Where a metal neck enters a plastic camera cover on a robot's wrist, the gap between them must keep out splashes. Depth is measured from the cover's open edge; distance is along the neck from its root.

- Neck: 30 mm wide, 22 deep, flush with the open edge, 13 long.
- The cover's notch surrounds it on three sides. The gap is 1.6 below the neck and at the foot of the sides, and widens evenly to 2.6 at the open edge.
- The cover's wall is 2.7 thick and leans: it starts 6 from the root at the open edge and 8 at the notch's foot.
- The cover is pushed on in the direction of depth, by hand.
- IP54, 0 to 50 °C; 1,000 a year.

A soft U round the neck closes all three sides at once, so I cut it by laser from 5 mm foam sheet and stick it to the neck before the cover goes on.

It is 0.9 mm thicker than the gap everywhere. The floor is 2.5 mm thick, and the legs grow from 2.5 at the foot to 3.5 at the open edge. That squeezes the foam by 36% below and 26% at the top. Because the legs lean like the notch, the cover starts over them freely and squeezes them little by little as it slides on.

Set from 5 to 10 mm along the neck, the sheet's thickness covers the whole wall at the open edge and 2 mm of it at the foot, where the wall has leaned away.

CAD program (OpenSCAD, mm):

```openscad
// Neck gasket. The cover's open edge is at y = 0, with depth toward -y; z runs along the neck and starts 5 mm from its root.

$fn = 96;

NECK_W = 30;
NECK_H = 22;

// foam between the neck and the cover's notch
NECK_SEAL_T = 5;
NECK_SEAL_GAP = 1.6;
NECK_SEAL_TAPER = 1;
NECK_SEAL_SQUEEZE = 0.9;

// The cover's drafted notch round the neck, seen along it.
module notch_plan(more = 0) {
    half = NECK_W / 2 + NECK_SEAL_GAP + more;
    low = -NECK_H - NECK_SEAL_GAP - more;
    polygon([
        [half + NECK_SEAL_TAPER, 0],
        [-half - NECK_SEAL_TAPER, 0],
        [-half, low],
        [half, low]
    ]);
}

module gasket() {
    linear_extrude(NECK_SEAL_T)
        difference() {
            notch_plan(NECK_SEAL_SQUEEZE);
            square([NECK_W, 2 * NECK_H], center = true);
        }
}

gasket();
```
